A damper piston 19.6 mm across runs in a honed steel tube of 20 mm bore, and needs a ring that seals the gap and keeps metal off metal. The groove for it is 4.1 mm wide and 18.6 mm across at its root. The ring has to be sprung over the piston's edge without damage. It slides at up to 1 m/s in thin mineral oil, from frost to 90 °C, with up to 120 bar on one side. One is fitted in each of 100,000 dampers a year.

PTFE slides on honed steel with little friction and opens easily over the piston. The ring is turned from bronze-filled PTFE tube, parted off and slit straight through. Plain PTFE wouldn't last here: it wears fast at 1 m/s, and 120 bar makes it creep into the 0.2 mm gap between piston and bore. The bronze slows both.

It is 4 mm wide, so it has 0.1 mm to float in the groove. At 18.75 mm inside and 0.6 mm thick it clears the root and measures 19.95 mm outside. Oil gets behind it and presses it out to the bore.

PTFE grows far more than steel, and the slit must not close. Warming from 25 to 90 °C lengthens a ring of plain PTFE by about 61 mm × 0.00011 × 65 = 0.44 mm more than the tube. Between 20 and 25 °C plain PTFE also jumps in size by about 0.4 %, which adds 61 mm × 0.004 = 0.24 mm and makes 0.68 mm in all. The slit is 0.6 mm, and the 0.05 mm that the ring is under the bore adds 0.16 mm, so there is 0.76 mm to use up and 0.08 mm stays open. A slit of 0.4 mm would be 0.12 mm too narrow and close. The bronze-filled grade grows less than the plain one, which leaves a little more.

The model, in CadQuery:

```python
"""Piston ring, of bronze-filled PTFE."""

import cadquery as cq

INNER_D = 22
BAND_BORE = 18.75
BAND_T = 0.6
BAND_W = 4
BAND_GAP = 0.6  # stays open at 90 °C

ring = (
    cq.Workplane("XY")
    .circle(BAND_BORE / 2 + BAND_T)
    .circle(BAND_BORE / 2)
    .extrude(BAND_W)
)
gap = cq.Workplane("XY").box(INNER_D, BAND_GAP, BAND_W, centered=(False, True, False))

result = ring.cut(gap)
```
